Background: this housing joins a robot's forearm to its bending hand and encloses two mitre pairs. Origin where the axes cross; x toward the forearm, y along the bend axis, z up.

- Forearm: face at x = 43, Ø66; spigot Ø40, 15.5 long; eight M3 screws on Ø58, the first toward +y; 3 mm dowel at radius 29, 22.5° from +y toward +z. A Ø37.4 mitre gear comes in with it.
- Bend reducer: flange Ø68, 14 thick, seated at y = -27; six M3 screws on Ø60, the first 30° from x. It brings a Ø37.4 mitre gear too. The hand turns past at y = -42.
- Bearing cap: spigot Ø20, 8 long, flange Ø37 seated at y = 23; three M3 screws on Ø28, one toward -x. A Ø17.1 mitre gear goes in here.
- Peaks: 34 N m about y, 40 N m tilting the reducer.
- Grease-tight, light, no hard tooling; 300 a year.

Three openings on two crossing axes, with gears between them, call for a cored casting: A356, sand-cast on one core. The core is held by a print in each opening, and the housing is then milled from those same three sides.

The barrel round the bend axis is 74 mm across. At its mouth only 3 mm of wall surrounds the reducer's flange, which is stiff itself. Behind the seat the room narrows to 48 mm. That leaves 13 mm of metal for the M3 threads and still clears the reducer's mitre gear by 5 mm.

The forearm's recess is bored 32 mm deep, twice what the spigot needs, so that the mitre gear can enter with the forearm. The 20 mm bore at the back centres the cap, and it lets the small mitre in before the cap closes it.

The neck grows to 66 mm at the forearm's face to match it, and blends into the barrel with an 8 mm radius.

One of the forearm's screw holes, the one toward -y, points at the reducer's bore. Drilled 9 mm deep like the other seven, it would end level with the wall of that bore, and the drill's point would break 0.5 mm into it. This hole is therefore drilled only 7 mm deep and threaded 6 mm, which leaves 1.5 mm of metal at the point. Its screw is an M3 x 10, which goes 5 mm in through the forearm's 5 mm flange. The M3 x 12 of the other seven would jam at the end of the thread before its head clamped the flange.

The model, in build123d:

```python
"""Wrist housing."""

import functools
import math
from bisect import bisect
from itertools import accumulate
from typing import NamedTuple
from build123d import *

PX = (1, 0, 0)
PY = (0, 1, 0)
NY = (0, -1, 0)
PZ = (0, 0, 1)
PITCH = {2.5: 0.45, 3: 0.5, 4: 0.7, 5: 0.8, 6: 1, 8: 1.25}
TAP_DRILL = {2.5: 2.05, 3: 2.5, 4: 3.3, 5: 4.2, 6: 5, 8: 6.8}
CLEARANCE = {2.5: 2.9, 3: 3.4, 4: 4.5, 5: 5.5, 6: 6.6, 8: 9, 12: 14}
COUNTERBORE = {3: 6, 4: 8, 5: 10, 6: 13, 8: 15}
DRILL_POINT = 0.182
LEAD = 0.5  # lead-in chamfer of seats and spigots
GRIP = 0.01  # interference of a dowel or a bearing's outer ring, taken off its hole; each also stands on a shoulder or floor
RING_SHIM = 0.5
STOCK = 2.5  # machining stock on castings
RAW = STOCK + 0.5  # the same, before the pattern's draft is taken off
DRAFT = 1.5
SLOPE = math.tan(math.radians(DRAFT))
WRIST_BLEND = 8


def face(out, x=0, y=0, z=0):
    """A face that looks toward out."""
    return Plane((x, y, z), x_dir=PY if out[0] else PX, z_dir=out)


def ring(circle, count, start=0):
    return [polar(circle / 2, start + k * 360 / count) for k in range(count)]


def polar(r, angle):
    return (r * math.cos(math.radians(angle)), r * math.sin(math.radians(angle)))


class Bore(NamedTuple):
    """Steps of (diameter, depth) into a face. The diameters under seats are H7 and have a lead-in."""
    on: Plane
    steps: list
    seats: tuple = ()


class Holes(NamedTuple):
    """Holes in a face. kind: "tap" (blind), "tap through", "clear", "counterbore" (sink deep), "countersink", "drill", "blind", "ream" or "dowel" (reamed to its floor)."""
    on: Plane
    spots: list
    kind: str
    size: float
    depth: float
    sink: float = 0
    point: float = DRILL_POINT

    def places(self, frame=Location(), down=0):
        return [frame * self.on.location * Pos(x, y, -self.sink - down) for x, y in self.spots]

    def threads(self):
        ends = [(self.on.from_local_coords((x, y, 0)), self.on.from_local_coords((x, y, -self.depth))) for x, y in self.spots]
        return [{"male": False, "d": self.size, "pitch": PITCH[self.size], "from": list(a), "to": list(b)} for a, b in ends]


def outline(points, on=Plane.XY):
    """A sketch through corners (u, v) or (u, v, radius)."""
    with BuildSketch() as sketch:
        Polygon(*[p[:2] for p in points], align=None)
        for u, v, radius in [p for p in points if len(p) == 3]:
            fillet(sketch.vertices().sort_by_distance((u, v, 0))[0], radius)
    return on * sketch.sketch


def block(x0, x1, y0, y1, z0, z1, mode=Mode.ADD):
    with Locations(((x0 + x1) / 2, (y0 + y1) / 2, (z0 + z1) / 2)):
        Box(abs(x1 - x0), abs(y1 - y0), abs(z1 - z0), mode=mode)


def turn(points, on=Plane.XY, mode=Mode.ADD):
    """Revolves the half section (r, z) about the normal of on."""
    revolve(outline(points, Plane(on.origin, on.x_dir, -on.y_dir)), Axis(on.origin, on.z_dir), mode=mode)


def solid(points):
    """Closes a line of (r, z) along the axis."""
    return [(0, points[0][1])] * bool(points[0][0]) + points + [(0, points[-1][1])] * bool(points[-1][0])


def bore(*bores):
    for b in bores:
        points, z = [], 0
        for d, depth in b.steps:
            points += [(d / 2 + LEAD, -z), (d / 2, -z - LEAD)] if d in b.seats else [(d / 2, -z)]
            points.append((d / 2, -depth))
            z = depth
        turn(solid(points), b.on, Mode.SUBTRACT)


def hole_section(h):
    r = h.size / 2
    if h.kind == "tap":
        core, end = TAP_DRILL[h.size], -h.depth - 2 * PITCH[h.size]
        return [(r, 2), (r, -h.depth), (core / 2, -h.depth), (core / 2, end), (0, end - DRILL_POINT * core)]
    if h.kind == "ream":
        return [(r, 2), (r, -h.depth), (pilot := round(h.size - 0.2, 1) / 2, -h.depth), (pilot, -h.depth - 1), (0, -h.depth - 1 - DRILL_POINT * 2 * pilot)]
    if h.kind in ("dowel", "blind"):
        return [(r, 2), (r, -h.depth), (0, -h.depth - h.point * h.size)]
    if h.kind in ("tap through", "drill"):
        return [(r, 2), (r, -h.depth)]
    r, head = CLEARANCE[h.size] / 2, 1.12 * h.size
    mouth = {"clear": [(r, 0)], "countersink": [(head, 0), (r, r - head)]}.get(h.kind) or [(COUNTERBORE[h.size] / 2, 0), (COUNTERBORE[h.size] / 2, -h.sink), (r, -h.sink)]
    return [(mouth[0][0], 0.5 if h.kind == "countersink" else 2)] + mouth[h.kind != "countersink":] + [(r, -h.depth)]


def drill(*patterns):
    for h in patterns:
        tool = revolve(outline(solid(hole_section(h)), Plane.XZ), Axis.Z, mode=Mode.PRIVATE)
        with Locations(*[h.on.location * Pos(x, y) for x, y in h.spots]):
            add(tool, mode=Mode.SUBTRACT)


def section(x, y0, y1, z0, z1, n):
    """An oval across X at x; n: 2 an ellipse, 3 full, 6 nearly square. Full ones lean in from their middle by the draft."""
    y, half, mid, edges = (y0 + y1) / 2, (y1 - y0) / 2, (z0 + z1) / 2, []
    for high in (z1 - mid, z0 - mid):
        lean = SLOPE * abs(high) * min(n - 2, 1)
        turns = [k * math.pi / 400 for k in range(401)]
        rise = [abs(math.sin(t)) ** (2 / n) if 0 < k < 400 else 0 for k, t in enumerate(turns)]
        fine = [Vector(x, y + (half - lean * r) * math.copysign(abs(math.cos(t)) ** (2 / n), math.cos(t)), mid + high * r) for t, r in zip(turns, rise)]
        run = [0, *accumulate((b - a).length for a, b in zip(fine, fine[1:]))]
        spots = [(bisect(run, s := run[-1] * k / 12) - 1, s) for k in range(1, 12)]
        points = [fine[0], *(fine[i] + (fine[i + 1] - fine[i]) * ((s - run[i]) / (run[i + 1] - run[i])) for i, s in spots), fine[-1]]
        ways = [Vector(0, -lean, way * high).normalized() * (run[-1] / 12) for way in (1, -1)]
        edges.append(Edge.make_spline(points, ways, parameters=list(range(13)), scale=False))
    return Wire(edges)


def flowing(rows, on=Plane.XY):
    """A smooth solid along the x of on, through rows (x, y0, y1, z0, z1, n)."""
    return Solid.make_loft([on * section(*row) for row in rows])


ALONG_X, ALONG_Y = face(PX), face(PY)
UNIT_D = 68
UNIT_FLANGE = 14
UNIT_SHAFT = 20
UNIT_COLLAR = (24, 0.5)
UNIT_SPOTS = ring(60, 6, 30)


class Mitre(NamedTuple):
    """Stock mitre gear with a finished bore and keyway; its apex is the origin, its hub ends at z = mount."""
    teeth: int
    module: float
    width: float
    mount: float
    hub: float
    bore: float

    def web(self):
        return round(self.teeth * self.module / 2 - (self.width - self.module) * math.sqrt(0.5), 1)

    def screw(self):
        back = (self.teeth / 2 + 0.9) * self.module
        return Holes(face(PX, self.hub / 2, 0, round((back + self.mount) / 2, 1)), [(0, 0)], "tap through", 3, (self.hub - self.bore) / 2 + 1)


UNIT_MITRE = Mitre(36, 1, 5, 26, 28, UNIT_SHAFT)
FLUTES = 8
RING_L = 13
WRIST_FACE = 43
ARM_SPIGOTS = (54, 40)
ARM_CIRCLES = (66, 58)
ARM_SPOTS, ARM_PIN_SPOTS = [ring(circle, FLUTES) for circle in ARM_CIRCLES], [ring(circle, 1, 180 / FLUTES) for circle in ARM_CIRCLES]
RING_TAPS, RING_DOWEL = Holes(face(PZ, z=RING_L), ARM_SPOTS[0], "tap", 3, 8), Holes(face(PZ, z=RING_L), ARM_PIN_SPOTS[0], "ream", 3 - GRIP, 6)
BEND_UNIT_Y = -UNIT_MITRE.mount - RING_SHIM - UNIT_COLLAR[1]
WRIST_R, WRIST_MOUTH, CAP_Y = 37, BEND_UNIT_Y - UNIT_FLANGE, 23
WRIST_NECK = [(-6, -30, 14, -31, 31, 2), (6.5, -32, 20, -32.3, 32.3, 2), (19, -33, 27, -33, 33, 2), (32, -33, 32.5, -33, 33, 2), (WRIST_FACE + RAW, -33, 33, -33, 33, 2)]
WRIST_BORE = Bore(face(NY, y=WRIST_MOUTH), [(UNIT_D, UNIT_FLANGE)], (UNIT_D,))
WRIST_SEAT = Bore(face(PX, WRIST_FACE), [(ARM_SPIGOTS[1], WRIST_FACE - 11)], (ARM_SPIGOTS[1],))
WRIST_BACK = Bore(face(PY, y=CAP_Y + 8), [(38, 8), (20, 18)], (20,))
WRIST_UNIT_TAPS = Holes(face(NY, y=BEND_UNIT_Y), UNIT_SPOTS, "tap", 3, 7)
WRIST_ARM_TAPS, WRIST_DOWEL = RING_TAPS._replace(on=WRIST_SEAT.on, spots=ARM_SPOTS[1][:4] + ARM_SPOTS[1][5:]), RING_DOWEL._replace(on=WRIST_SEAT.on, spots=ARM_PIN_SPOTS[1])
WRIST_SHORT_TAP = WRIST_ARM_TAPS._replace(spots=ARM_SPOTS[1][4:5], depth=6)  # the one toward -y stops short of the reducer's bore; it takes an M3 x 10
CAP_SPOTS = ring(28, 3, 60)
WRIST_CAP_TAPS = Holes(face(PY, y=CAP_Y), CAP_SPOTS, "tap through", 3, 9)


@functools.cache
def wrist_housing_outside():
    with BuildPart() as outside:
        turn([(0, WRIST_MOUTH - RAW), (WRIST_R, WRIST_MOUTH - RAW), (WRIST_R, 14, 14), (23, CAP_Y + 2, 8), (0, CAP_Y + 3)], ALONG_Y)
        add(flowing(WRIST_NECK))
        fillet(outside.edges(Select.NEW), WRIST_BLEND)
    return outside.part


@functools.cache
def wrist_housing_room():
    with BuildPart() as room:
        turn(solid([(31.5, WRIST_MOUTH - 5), (31.5, BEND_UNIT_Y - 3), (24, BEND_UNIT_Y - 2.5), (24, 15.5, 6), (7.5, 16), (7.5, CAP_Y + 5)]), ALONG_Y)
        turn(solid([(14.5, 0), (17.5, 16), (17.5, WRIST_FACE + 5)]), ALONG_X)
    return room.part


with BuildPart() as housing:
    add(wrist_housing_outside())
    add(wrist_housing_room(), mode=Mode.SUBTRACT)
    block(-50, 50, -60, WRIST_MOUTH, -50, 50, Mode.SUBTRACT)
    block(WRIST_FACE, 60, -50, 50, -50, 50, Mode.SUBTRACT)
    bore(WRIST_BORE, WRIST_SEAT, WRIST_BACK)
    drill(WRIST_UNIT_TAPS, WRIST_ARM_TAPS, WRIST_SHORT_TAP, WRIST_DOWEL, WRIST_CAP_TAPS)

result = housing.part
```
